A pallet camera and a junction box ride on the lift carriage of a driverless forklift, between its two cross-beams, and need something to sit on. Heights are from the lower beam's centre line: both beams are 90 mm high, centred at 0 and 261, with their rear faces flush. The camera looks forward through the gap and is screwed on from the front at height 131; the box is screwed on from behind at 196. Both have lugs 3 mm thick with M5 x 8 screws at y = ±37 from the carriage's middle, and weigh about 0.2 kg each. Upright arms limit the width to y = ±160. The truck works indoors, and 150 pieces are needed a year.

With so little weight, the carrier only has to bridge the gap between the beams and hold threads. A flat plate of S235 does that, laser cut and welded to the beams' rear faces with no bend.

It is 261 mm high, from one beam's centre line to the other's, and so laps each by 45 mm for its welds. At 120 mm wide it holds the screws with 23 mm to each edge and stays far from the arms.

One plate serves both devices because they use opposite faces. The camera stands in the gap in front, protected by the beams above and below, and the box sits behind. The thickness is 5 mm: an M5 x 8 screw through a 3 mm lug then ends flush with the far face, with one diameter of thread, and needs no nut.

The part in FreeCAD (millimetres):

```python
"""Sensor carrier, drawn flat: x is the brief's y, and y runs up, with the lower beam's centre line at y = 259. The box sits on the face z = 0, the camera on z = 5."""

import FreeCAD as App
import Part
from FreeCAD import Vector

SIDES = (-1, 1)
BEAM_Z = (259, 520)
CARRIER_T, CARRIER_HALF, CAMERA_Z, CARRIAGE_BOX_Z = 5, 60, 390, 455
EAR = 7


def holes(part, d, points, reach=200):
    """Round holes through the part, to both sides of the plane. A hole at a thread's major diameter is tapped."""
    return part.cut([Part.makeCylinder(d / 2, 2 * reach, Vector(u, v, -reach)) for u, v in points])


def block(x0, x1, y0, y1, z0, z1, radius=0):
    box = Part.makeBox(x1 - x0, y1 - y0, z1 - z0, Vector(x0, y0, z0))
    if not radius:
        return box
    upright = [e for e in box.Edges if abs(e.CenterOfMass.z - (z0 + z1) / 2) < 1e-6]
    return box.makeFillet(radius, upright)


def moved(points, by):
    return [(u + by[0], v + by[1]) for u, v in points]


SMALL_BOX = (60, 50, 36)
SMALL_EARS = [(s * (SMALL_BOX[0] / 2 + EAR), 0) for s in SIDES]


def make_sensor_carrier():
    carrier = block(-CARRIER_HALF, CARRIER_HALF, *BEAM_Z, 0, CARRIER_T, 5)
    return holes(carrier, 5, [p for z in (CAMERA_Z, CARRIAGE_BOX_Z) for p in moved(SMALL_EARS, (0, z))])


result = make_sensor_carrier()
Part.show(result)
```
